First reduction in a toy's gearbox: the motor's axis is upright, the rest of the train lies across, so this gear turns the drive through 90° and gears it down 3:1. It then drives the next wheel with a 10-tooth pinion of its own.

Datum: the gearbox's middle plane, x along this gear's axis.
- Motor pinion: brass, 10 teeth, module 0.5, 20°, shifted out by 0.3, tip radius 3.05 mm. Its axis crosses ours at x 5.4; its teeth lie 4.4 to 10.4 mm from our axis.
- Next wheel: 30 teeth, module 0.5, shifted in by 0.3, x −2.9 to −0.4, 10.1 mm away.
- Shaft: 2 mm steel, knurled from x −3.5 to 2, turns with the gear.
- A face at x −3.65 takes the thrust. It is the end of the rocker that carries the next wheel, and swings 36° about our axis when the motor reverses.

The motor gives 1.4 mN m at 9,600 rpm and 6.4 mN m stalled, both ways. Greased, quiet, 50,000 a year.

Stalled, the gear carries 6.4 × 3 = 19 mN m. On the small pinion's 2.5 mm radius that is 7.7 N over 2.5 mm of face, about 25 MPa at the root with a form factor of 0.25. Acetal bears this, runs quietly against brass and moulds both sets of teeth in one piece.

The 30 crown teeth follow the rack that the motor pinion rolls on at each radius. This fixes their length. Below 7.05 mm radius the rolling point falls inside the pinion's base circle, and further out the tips grow thin. They run from 7.1 to 8.3 mm, where the tip is still 0.34 mm wide. Flanks that run straight between these two ends fall up to 0.07 mm short of the rack, and the pinion then bears mainly on the tooth ends. So the tooth is lofted through a section every 0.2 mm, seven in all. Between these the flanks fall at most 0.012 mm short, a quarter of the 0.05 mm play at each flank, and the load spreads along the tooth.

The disc is 1.4 mm thick and 17 mm across. Its face at x 2.2 clears the pinion's tips by 0.15 mm. The small pinion ends at x −3.6, 0.05 mm from the thrust face. The bore is 1.94 mm, a press fit on the knurl. The mould parts behind the disc, and the gate is on its plain rim.

The part in CadQuery (millimetres):

```python
"""Crown gear. Its axis is z here, which is the brief's x; z = 0 is the gearbox's middle plane."""

import math
import cadquery as cq


def polar(centre, radius, angle):
    return centre[0] + radius * math.cos(math.radians(angle)), centre[1] + radius * math.sin(math.radians(angle))


MODULE, PRESSURE, SHIFT, BACKLASH = 0.5, 20, 0.3, 0.05
PINION = 10
CROWN = 30
SHAFT_D = 2
IDLER_PLANE = (-6.8, -4)
CROWN_DISC = (0.8, 2.2)
CROWN_FACE = (7.1, 8.3)
CROWN_STEPS = 6  # of 0.2 along a crown tooth, with a section at each end of a step
MOTOR_X = 5.4


def involute(angle):
    return math.tan(angle) - angle


def tooth_half_angle(teeth, shift, radius):
    pressure, base = math.radians(PRESSURE), MODULE * teeth / 2 * math.cos(math.radians(PRESSURE))
    at_pitch = (math.pi / 2 + 2 * shift * math.tan(pressure) - BACKLASH / MODULE) / teeth
    return math.degrees(at_pitch + involute(pressure) - involute(math.acos(min(base / radius, 1))))


def gear(teeth, shift, bottom, top):
    """Involute teeth, the first on +x."""
    root, tip = MODULE * (teeth / 2 - 1.25 + shift), MODULE * (teeth / 2 + 1 + shift)
    start = max(root, MODULE * teeth / 2 * math.cos(math.radians(PRESSURE)))
    middle = (start + tip) / 2

    def at(radius, side, n):
        return polar((0, 0), radius, 360 * n / teeth + side * tooth_half_angle(teeth, shift, radius))

    profile = cq.Workplane("XY", origin=(0, 0, bottom)).moveTo(*at(root, -1, 0))
    for k in range(teeth):
        profile = (
            profile.lineTo(*at(start, -1, k))
            .threePointArc(at(middle, -1, k), at(tip, -1, k))
            .lineTo(*at(tip, 1, k))
            .threePointArc(at(middle, 1, k), at(start, 1, k))
            .lineTo(*at(root, 1, k))
            .lineTo(*at(root, -1, k + 1))
        )
    return profile.close().extrude(top - bottom)


CROWN_END = IDLER_PLANE[1] + 0.4


def crown_tooth_section(radius):
    """The rack tooth that the pinion rolls on at this radius. Its width doesn't grow evenly with the radius, so the crown's teeth need sections between their ends too."""
    rolling = radius * PINION / CROWN
    slope = math.tan(math.acos(MODULE * PINION / 2 * math.cos(math.radians(PRESSURE)) / rolling))
    half = math.pi * radius / CROWN - rolling * math.radians(tooth_half_angle(PINION, SHIFT, rolling)) - BACKLASH
    root, tip = CROWN_DISC[1], MOTOR_X - 2.25
    at_root, at_tip = (half + slope * (MOTOR_X - z - rolling) for z in (root, tip))
    points = [(at_root, root), (at_tip, tip), (-at_tip, tip), (-at_root, root)]
    return cq.Wire.makePolygon([cq.Vector(radius, y, z) for y, z in points], close=True)


def make_crown_gear():
    inner, outer = CROWN_FACE
    sections = [crown_tooth_section(inner + (outer - inner) * k / CROWN_STEPS) for k in range(CROWN_STEPS + 1)]
    tooth = cq.Solid.makeLoft(sections, True)
    teeth = cq.Workplane("XY").polarArray(0, 0, 360, CROWN).eachpoint(lambda loc: tooth.moved(loc), True)
    return (
        cq.Workplane("XY", origin=(0, 0, CROWN_DISC[0]))
        .circle(CROWN_FACE[1] + 0.2)
        .extrude(CROWN_DISC[1] - CROWN_DISC[0])
        .union(gear(PINION, SHIFT, CROWN_END, CROWN_DISC[0]))
        .faces(">Z")
        .workplane(origin=(0, 0, CROWN_DISC[1]))
        .hole(SHAFT_D - 0.06)
        .union(teeth)
    )


result = make_crown_gear()
```
